Design the right aileron of a small survey drone that cruises at 19 m/s. Its hinge line runs from X 219, Y 573 to X 212, Y 917 (X aft from the leading edge, Y outboard from the aircraft's middle, mm), 5.5 mm under the wing's upper surface at the inner end and 4 mm at the outer. There the wing is 16 and 13 mm thick, and it ends at X 281 and 262. The wing's own edge stands 1 mm ahead of the hinge line at a crest 2.7 mm below it, and leans away by 3° above and below that crest. Three pin hinges with leaves 13 x 10 x 1 mm sit at Y 616, 743 and 870, the leaves sloping 12° down toward the rear. At Y 698, a control horn with a 20 x 16 mm foot goes on the underside, 15 mm behind the hinge line, and a 20 x 28 mm backing plate on top, 17 mm behind it. Both slope 12.5° down toward the rear, and a screw draws them together; the rod pushes with up to 22 N. It must swing 28° down and 22° up, outdoors, and we need 1,000 a year.

Bead foam, moulded solid: at 16 mm thick and less, a hollow would save little and cost a cover.

The swing decides the nose. It starts 1 mm behind the hinge line. The hinge lies near the top, so the lower corner sweeps furthest forward when the aileron goes down. A square nose would meet the wing at about 13°. Bevelled by 20° underneath, it clears to about 32° at the inner end, against the 28° asked. On top a 3° bevel is enough: it clears to about 28°, against 22°.

Hinge pockets open from below, 10.4 mm wide for the 10 mm leaves, with a notch for the knuckle and a glue hole at each leaf. The horn's foot and the backing plate lie in seats on opposite faces, joined by a hole of about 7 mm for the horn's boss. So the rod's 22 N is spread over two plates and doesn't hang on one glued face.

The part in FreeCAD (millimetres):

```python
"""Right aileron. X runs aft from the wing's leading edge, Y outboard from the aircraft's middle, Z up from the ground."""

import math
import FreeCAD as App
import Part
from FreeCAD import Vector

FOAM_DRAFT = 1.5
ROOT_Y = 133
RIB_DEEP = 12
ROOT_FOIL = (0, 293, 129, 114, 31, 10, 3)
WING = [(ROOT_Y + RIB_DEEP, *ROOT_FOIL), (300, *ROOT_FOIL), (421, 0, 290, 129, 114, 31, 10, 3), (572, 0, 281, 127.5, 113, 30, 9.5, 3),
        (917, 0, 262, 125, 111, 27, 8.5, 3), (965, 3, 258, 125, 113, 25, 8, 3), (1000, 15, 254, 127, 119, 21, 6.5, 3),
        (1025, 38, 251, 130, 125, 15, 4.5, 3), (1042, 85, 249, 134, 130, 8, 2, 3), (1050, 165, 248, 136, 133, 4, 0.5, 3)]
AILERON_ENDS, AILERON_HORN, AILERON_HINGES = ((219, 573, 124.8), (212, 917, 121.3)), 698, (616, 743, 870)
HINGE_GAP, LEAF, LEAF_WIDE = 1, 13, 10
PLATE, PLATE_THICK, HORN_STACK = (20, 28), 1.5, 9


def rect(u0, u1, v0, v1):
    return [(u0, v0), (u1, v0), (u1, v1), (u0, v1)]


def pos(x, y, z):
    return App.Placement(Vector(x, y, z), App.Rotation())


def well(floor, size, way, depth=26):
    """A drafted pocket over a slanted floor, open along Z."""
    low = [floor.multVec(Vector(x, y, 0)) for x, y in rect(-size[0] / 2, size[0] / 2, -size[1] / 2, size[1] / 2)]
    lean = depth * math.tan(math.radians(FOAM_DRAFT))
    high = [p + Vector(x, y, way * depth) for p, (x, y) in zip(low, rect(-lean, lean, -lean, lean))]
    return Part.makeLoft([Part.makePolygon(low + low[:1]), Part.makePolygon(high + high[:1])], True, True)


def eased(rows, count):
    """Rows at even steps, on curves that pass through the given ones and never overshoot them."""
    steps = [math.hypot(b[0] - a[0], max(abs(v - u) for u, v in zip(a[1:5], b[1:5]))) ** 0.7 for a, b in zip(rows, rows[1:])]
    rates = [[(v - u) / h for u, v in zip(a, b)] for a, b, h in zip(rows, rows[1:], steps)]
    slopes = [rates[0], *([2 * p * q / (p + q) if p * q > 0 else 0 for p, q in zip(a, b)] for a, b in zip(rates, rates[1:])), rates[-1]]
    out = []
    for i in range(count):
        s, k = i * sum(steps) / (count - 1), 0
        while k < len(steps) - 1 and s > steps[k]:
            s, k = s - steps[k], k + 1
        t, h = s / steps[k], steps[k]
        out.append(tuple((1 + 2 * t) * (1 - t) ** 2 * a + t * (1 - t) ** 2 * h * p + t * t * (3 - 2 * t) * b + t * t * (t - 1) * h * q
                         for a, b, p, q in zip(rows[k], rows[k + 1], slopes[k], slopes[k + 1])))
    return out


def foil_height(row, x, face):
    """Height of a section's upper (1) or lower (-1) face, or of its camber line (0), at X."""
    _, lead, trail, lead_z, trail_z, thick, camber, edge = row
    t = min(max((x - lead) / (trail - lead), 0), 1)
    half = 5 * (thick - 0.3 * edge) * (0.2969 * t ** 0.5 - 0.126 * t - 0.3516 * t ** 2 + 0.2843 * t ** 3 - 0.1036 * t ** 4) + edge * t / 2
    return lead_z + (trail_z - lead_z) * t + camber * 4 * t * (1 - t) * (1.1 - 0.2 * t) + face * half


def foil_section(row):
    """An aerofoil across Y."""
    y, lead, trail = row[:3]
    points = []
    for k in range(-12, 13):
        share = 1 - math.cos(k * math.pi / 24)
        x = lead + (trail - lead) * share
        points.append(Vector(x, y, foil_height(row, x, math.copysign(1, k))))
    curve = Part.BSplineCurve()
    curve.interpolate(Points=points, Parameters=[float(k) for k in range(25)])
    return Part.Wire([curve.toShape(), Part.makeLine(points[-1], points[0])])


def panel(rows, count):
    return Part.makeLoft([foil_section(r) for r in eased(rows, count)], True, False, False, 8)


# The aileron's frame lies on the hinge line: X aft, Z toward the horn; way * Y runs from root to tip.
way = -1
inner, outer = (Vector(*end) for end in AILERON_ENDS)
along = (inner - outer).normalize()
aft = Vector(0, 0, 1).cross(along).normalize()
origin = inner + (outer - inner) * ((AILERON_HORN - inner.y) / (outer.y - inner.y))
place = App.Placement(origin, App.Rotation(aft, along, aft.cross(along), "ZXY"))
ends = [end[1] - AILERON_HORN for end in AILERON_ENDS]
hinges = [App.Placement(Vector(0, way * (y - AILERON_HORN), 0), App.Rotation(Vector(0, 1, 0), -12)) for y in AILERON_HINGES]
horn = App.Placement(Vector(17, 0, -0.9), App.Rotation(Vector(0, 1, 0), -12.5))

# The surface's room, with its bevelled nose.
near, far = (HINGE_GAP + 30 * math.tan(math.radians(b)) for b in (20, 3))
outline = [Vector(x, way * ends[0], z) for x, z in [(HINGE_GAP, 0), (near, 30), (85, 30), (85, -30), (far, -30)]]
blank = Part.Face(Part.makePolygon(outline + outline[:1])).extrude(Vector(0, way * (ends[1] - ends[0]), 0))

# A pocket for both leaves, a notch for the knuckle and two glue holes at each hinge.
tools = []
for h in hinges:
    tools.append(well(h * pos(0, 0, -0.5), (2 * LEAF + 1, LEAF_WIDE + 0.4), 1))
    tools.append(well(pos(0, h.Base.y, -9), (4.4, 7), 1, 10))
    for x in (-9, 9):
        tools.append(Part.makeCylinder(2.4 / 2, 13, Vector(x, h.Base.y + 0.1, -9)))

# The horn's seat with the hole for its boss; the backing plate's seat.
middle = horn.multVec(Vector(0, 0, HORN_STACK / 2))
tools.append(well(horn * pos(-4, 0, HORN_STACK - PLATE_THICK), (PLATE[0] + 8.4, 16.4), 1))
tools.append(Part.makeCone(7.4 / 2, 6.6 / 2, 12, middle + Vector(0, 0, 6), Vector(0, 0, -1)))
plate_seat = well(horn * pos(0, 0, PLATE_THICK), (PLATE[0] + 0.6, PLATE[1] + 0.4), -1)

matrix = place.toMatrix()
body = panel(WING, 30).common(blank.transformed(matrix))
for tool in [plate_seat] + tools:
    body = body.cut(tool.transformed(matrix))

result = body
Part.show(result)
```
